The elbow of a drink serving robot arm hangs between two prongs 120 mm apart, swings ±130° within 110 mm of its axis (90 at its sides), and turns the forearm about the forearm's length. From the elbow axis and the middle plane: a 63 mm reducer body enters on the left, its 40 mm output lying at 46 with six M5 on a 27 circle; a 65 x 7 bearing sits on the right at 58; a hollow reducer seats its 80 mm flange 44 ahead with twelve M3 on a 74 circle, and its 64 mm output meets the forearm at 63; the forearm's motor, 40 square and 95 long, lies 52.3 below with its face 15 ahead and its tail pointing back. Peak torques are 54 Nm at the elbow and 23 Nm at the forearm, a loom passes from the right into the forearm, fitters need access from behind and below, and 60 are needed a year.

Two reducers at right angles, a motor and a loom call for a hollow box with thick seats. At 60 a year that is a sand casting in A356-T6 with walls of about 5 mm, machined on its seats.

It is 116 wide, which leaves 2 mm to each prong. The tail is cut open at 54 behind the axis, so the 80 mm reducer and the motor go in from there. A second opening in the belly gives access from below. The front wall is 16 mm thick at the reducer's seat. It takes the M3 screws from outside, with heads sunk 6 mm so that the forearm passes them, and the threads for the motor's posts.

The elbow's M5 screws bear on a 5 mm wall and carry 54 / 0.0135 / 6 = 0.67 kN each at peak. A 40 mm web joins that boss to the front wall; without it a thin fin of core sand would stand between them.

The part in CadQuery (millimetres):

```python
"""Elbow housing."""

import math
import cadquery as cq

GEAR_3 = {"body": 63, "out": 40, "out_l": 22, "out_pcd": 27, "out_count": 6, "out_screw": 5, "dowel": 3, "dowel_at": (16, 30)}
GEAR_4 = {"flange": 80, "pcd": 74, "count": 12, "screw": 3, "out": 64, "dowel": 3}
SPAN = {"J1": 80, "J2": 122.5, "J3": 151.5, "J4": 52.3, "J5": 151.5, "J6": 106.5}  # pulley centres
FLOAT = 0.6  # the reducer locates each link; the opposite outer ring slides in its H7 seat
SMALL_PLATE_SCREWS = [(17, 28), (17, -28)]
SUPPORT_BEARING = (50, 65, 7)
STUB_PCD = 73
BEARING_SHOULDER, BEARING_BOSS, OUTPUT_SEAT = 61, 86, 58
SEALS = {"J2": (86, 96, 5), "J3": (63, 71, 5), "J6": (26, 34, 4)}
ZERO_PIN = 3
ZERO_KEY = 6
ZERO_ANGLE = 30
ZERO_FLOOR = 42
DRAFT = 1
WALL = 5
STOCK = 2  # on machined faces
LEAD_IN = 0.5
PRONG_SEAT = 68
HUB_R = 46
OUTPUT_WALL = {"J1": 6, "J2": 8, "J3": 5, "J4": 5}  # under the screws of each reducer's output
ELBOW_FRONT, ELBOW_REAR, ELBOW_HALF, ELBOW_SEAT = 60, -54, 58, 44
BELLY_Y, BELLY_HALF, BELLY_FRONT = -84, 42, 26
ELBOW_CHIN, ELBOW_WAIST, ELBOW_HIP, ELBOW_SHOULDER, ELBOW_CROWN = -54, -48, -31, 45, 56
TAIL_SCREWS = [(37, 50), (37, -50), (-76, 35), (-76, -35)]
HATCH = (-8, 58, 60, 1.5)  # middle, length, width, thickness
STOP_X = 53
STOP_PITCH = 46
SPARE_PORT = (22, -20)
BOSS_WEB = 40  # joins the J3 boss to the front wall, so that no fin of core sand stands between them
ELBOW_POST = (27, 36)
ELBOW_EARTH = (-18, 47)
PITCH = {2.5: 0.45, 3: 0.5, 4: 0.7, 5: 0.8, 6: 1, 8: 1.25}
TAP_DRILL = {2.5: 2.05, 3: 2.5, 4: 3.3, 5: 4.2, 6: 5, 8: 6.8}
CLEAR = {2.5: 2.9, 3: 3.4, 4: 4.5, 5: 5.5, 6: 6.6, 8: 9}


def side(z):
    """Looks right; sketch (x, y)."""
    return cq.Plane((0, 0, z), (1, 0, 0), (0, 0, 1))


def left(z):
    """Looks left, z from the middle; sketch (x, -y)."""
    return cq.Plane((0, 0, -z), (1, 0, 0), (0, 0, -1))


def ahead(x):
    """Looks forward; sketch (y, z)."""
    return cq.Plane((x, 0, 0), (0, 1, 0), (1, 0, 0))


def behind(x):
    """Looks back; sketch (y, -z)."""
    return cq.Plane((x, 0, 0), (0, 1, 0), (-1, 0, 0))


def above(y):
    """Looks up; sketch (x, -z)."""
    return cq.Plane((0, y, 0), (1, 0, 0), (0, 1, 0))


def below(y):
    """Looks down; sketch (x, z)."""
    return cq.Plane((0, y, 0), (1, 0, 0), (0, -1, 0))


def polar(r, angle):
    return r * math.cos(math.radians(angle)), r * math.sin(math.radians(angle))


def bolt_circle(pcd, count, start):
    return [polar(pcd / 2, start + 360 * k / count) for k in range(count)]


def corners(w, h, centre=(0, 0)):
    return [(centre[0] + i * w / 2, centre[1] + j * h / 2) for i, j in ((1, 1), (-1, 1), (-1, -1), (1, -1))]


def mirrored(points):
    return [*points, *[(x, -y) for x, y in reversed(points) if y]]


def discs(plane, spots, d, height):
    return cq.Workplane(plane).pushPoints(spots).circle(d / 2).extrude(height)


def drafted(sketch, half):
    """A side outline drawn both ways from the parting at z = 0."""
    upper = sketch.extrude(half, taper=DRAFT)
    return upper.union(upper.mirror("XY"))


CENTRE = [(0, 0)]


def drill(plane, spots, d, depth):
    return discs(plane, spots, d, -depth)


def bore(plane, d, depth):
    """An H7 seat, or one that is bored under size for a pressed ring."""
    lead_in = cq.Solid.makeCone(d / 2 + LEAD_IN, d / 2, LEAD_IN, plane.origin, plane.zDir * -1)
    return drill(plane, CENTRE, d, depth).union(cq.Workplane(obj=lead_in))


def tap(plane, spots, m, depth):
    return drill(plane, spots, m, depth).union(drill(plane, spots, TAP_DRILL[m], depth + 2 * PITCH[m]))


ZERO_HOLE = [polar(STUB_PCD / 2, ZERO_ANGLE)]


def carried_end(body, half, output, gear, joint):
    """Both sides of a link between two cheeks; output: how far the reducer's output lies to the left of the middle."""
    wall, seal = OUTPUT_WALL[joint], SEALS[joint]
    return (
        body
        # room for the reducer and lip seal seat
        .cut(drill(left(half), CENTRE, gear["body"] + 2, half - output - 2))
        .cut(bore(left(half), seal[1], seal[2]))
        # output pilot, screws and dowel
        .cut(bore(left(output + 2), gear["out"], 2))
        .cut(drill(left(output), bolt_circle(gear["out_pcd"], gear["out_count"], 0), CLEAR[gear["out_screw"]], wall + STOCK))
        .cut(drill(left(output), [polar(*gear["dowel_at"])], gear["dowel"], wall + STOCK))
        # support bearing seat and shoulder
        .cut(bore(side(half), SUPPORT_BEARING[1], SUPPORT_BEARING[2] + FLOAT))
        .cut(drill(side(half - SUPPORT_BEARING[2] - FLOAT), CENTRE, BEARING_SHOULDER, 5))
        # output screw seat
        .cut(drill(side(wall + STOCK - output), CENTRE, OUTPUT_SEAT, STOCK))
        # zero hole
        .cut(drill(side(half), ZERO_HOLE, ZERO_PIN, 5))
        .cut(drill(side(half), ZERO_HOLE, ZERO_PIN - 0.2, 5.5))
    )


HATCH_SCREWS = corners(HATCH[1] - 9, HATCH[2] - 10, (HATCH[0], 0))
STOP_SCREWS = [(STOP_X, STOP_PITCH / 2), (STOP_X, -STOP_PITCH / 2)]
J4_POSTS = [(x - SPAN["J4"], y) for x, y in SMALL_PLATE_SCREWS]


def elbow_section(inset=0, stock=0):
    wide, sole = ELBOW_HALF + stock, BELLY_Y - 3 * stock
    half = [(ELBOW_SHOULDER + 0.5, 38), (ELBOW_SHOULDER, ELBOW_HALF - 5), (ELBOW_SHOULDER - 5 - stock, wide), (ELBOW_HIP + stock, wide), (ELBOW_WAIST, BELLY_HALF), (sole, BELLY_HALF)]
    s = cq.Workplane(ahead(-70)).polyline(mirrored(half)).threePointArc((ELBOW_CROWN, 0), half[0]).close()
    if inset:
        s = s.offset2D(-inset, "intersection")
    return s.extrude(140)


def elbow_skin():
    extra = STOCK + 1
    front, rear, sole, wide = ELBOW_FRONT + extra, ELBOW_REAR - extra, BELLY_Y - extra, ELBOW_HALF + STOCK
    chin = [(16, ELBOW_HIP + 5), (36, ELBOW_CHIN + 3), (70, ELBOW_CHIN + 3), (70, ELBOW_HIP + 5)]
    profile = [(rear, sole), (BELLY_FRONT - extra, sole), (front, ELBOW_CHIN + extra), (front, 46), (36, ELBOW_CROWN + 2), (rear, ELBOW_CROWN + 2)]
    return (
        elbow_section(stock=STOCK)
        .union(drafted(cq.Workplane("XY").polyline(chin).close(), wide))
        .intersect(drafted(cq.Workplane("XY").polyline(profile).close(), wide + 1))
    )


def elbow_casting():
    output, front = PRONG_SEAT - GEAR_3["out_l"], ELBOW_SEAT - STOCK
    boss = left(GEAR_4["flange"] / 2 + 1.5)
    room = (
        elbow_section(WALL)
        .intersect(
            cq.Workplane(side(-60))
            .polyline([(-70, BELLY_Y + 7), (BELLY_FRONT, BELLY_Y + 7), (front, -63), (front, 46), (30, 52), (-70, 52)])
            .close()
            .extrude(120)
        )
        .cut(discs(boss, CENTRE, GEAR_3["body"] + 19, 30))
        .cut(cq.Workplane(boss).center(ELBOW_SEAT / 2, 0).rect(ELBOW_SEAT, BOSS_WEB).extrude(30))
        .cut(discs(left(output - OUTPUT_WALL["J3"] - STOCK), CENTRE, OUTPUT_SEAT - 2 * STOCK, 30))
        .cut(discs(side(ELBOW_HALF - 11), CENTRE, BEARING_BOSS, 30))
        .cut(discs(ahead(-70), TAIL_SCREWS, 12, 31))
        .cut(cq.Workplane(ahead(-70)).center(ELBOW_EARTH[0], ELBOW_EARTH[1] + 4).rect(12, 20).extrude(31).edges("|X").fillet(5))
        .cut(discs(above(ELBOW_CROWN), [SPARE_PORT], 18, -10))
    )
    return (
        elbow_skin()
        .union(drafted(cq.Workplane("XY").circle(HUB_R - 3), ELBOW_HALF + STOCK))
        .cut(room)
        .cut(discs(left(output + 2 * STOCK), CENTRE, GEAR_3["body"] - STOCK, 30))
        .cut(discs(side(40), CENTRE, BEARING_SHOULDER - 2 * STOCK, 30))
        .cut(discs(ahead(30), CENTRE, GEAR_4["out"] - STOCK, 40))
        .cut(cq.Workplane(below(BELLY_Y + 10)).center(HATCH[0], 0).rect(40, 42).extrude(20).edges("|Y").fillet(8))
    )


front, rear, wall = ahead(ELBOW_FRONT), behind(ELBOW_REAR), ELBOW_FRONT - ELBOW_SEAT
posts = [*J4_POSTS, ELBOW_POST]
flange_holes = bolt_circle(GEAR_4["pcd"], GEAR_4["count"], 180 / GEAR_4["count"])

# left side, right side, tail face, nose and belly
p = (
    elbow_casting()
    .cut(cq.Workplane(left(ELBOW_HALF)).rect(130, 110).extrude(3 * STOCK))
    .cut(cq.Workplane(side(ELBOW_HALF)).rect(130, 110).extrude(3 * STOCK))
    .cut(cq.Workplane(rear).center(-15, 0).rect(150, 130).extrude(3 * STOCK))
    .cut(cq.Workplane(front).rect(120, 124).extrude(3 * STOCK))
    .cut(cq.Workplane(below(BELLY_Y)).center(-16, 0).rect(92, 90).extrude(3 * STOCK))
)

p = carried_end(p, ELBOW_HALF, PRONG_SEAT - GEAR_3["out_l"], GEAR_3, "J3")

result = (
    p
    # stop block screws and accessory holes
    .cut(tap(left(ELBOW_HALF), STOP_SCREWS, 5, 12))
    .cut(tap(left(ELBOW_HALF), [(46, 42), (46, -35)], 5, 7))
    # J4 reducer pilot and post seats
    .cut(drill(behind(ELBOW_SEAT - STOCK), CENTRE, GEAR_4["flange"], STOCK))
    .cut(drill(behind(ELBOW_SEAT - STOCK), [(y, -z) for y, z in posts], 20, STOCK))
    # tail cover screws and earth screw
    .cut(tap(rear, [*TAIL_SCREWS, (ELBOW_EARTH[0], -ELBOW_EARTH[1])], 4, 9))
    # room for the J4 output
    .cut(drill(front, CENTRE, GEAR_4["out"] + 1.5, wall + STOCK))
    # J4 reducer screws, with counterbores, and dowel
    .cut(drill(front, flange_holes, 6, 6))
    .cut(drill(ahead(ELBOW_FRONT - 6), flange_holes, CLEAR[GEAR_4["screw"]], wall + STOCK - 6))
    .cut(drill(front, [(GEAR_4["pcd"] / 2, 0)], GEAR_4["dowel"], wall + STOCK))
    # posts
    .cut(drill(front, posts, 4, wall + STOCK))
    # hatch seat and screws
    .cut(cq.Workplane(below(BELLY_Y)).center(HATCH[0], 0).rect(HATCH[1] + 1, HATCH[2] + 1).extrude(-2).edges("|Y").fillet(4.5))
    .cut(drill(below(BELLY_Y + 2), HATCH_SCREWS, 3, 5))
    # J4 zero notch: half of the keyway across a joint
    .cut(cq.Workplane(above(ELBOW_CROWN)).center(ELBOW_FRONT + 0.5, 0).slot2D(7 + ZERO_KEY, ZERO_KEY).extrude(ZERO_FLOOR - ELBOW_CROWN))
    # spare air port and its seat
    .cut(drill(above(ELBOW_CROWN), [SPARE_PORT], 12, 5))
    .cut(drill(above(ELBOW_CROWN - 5), [SPARE_PORT], 5, 5))
)
```
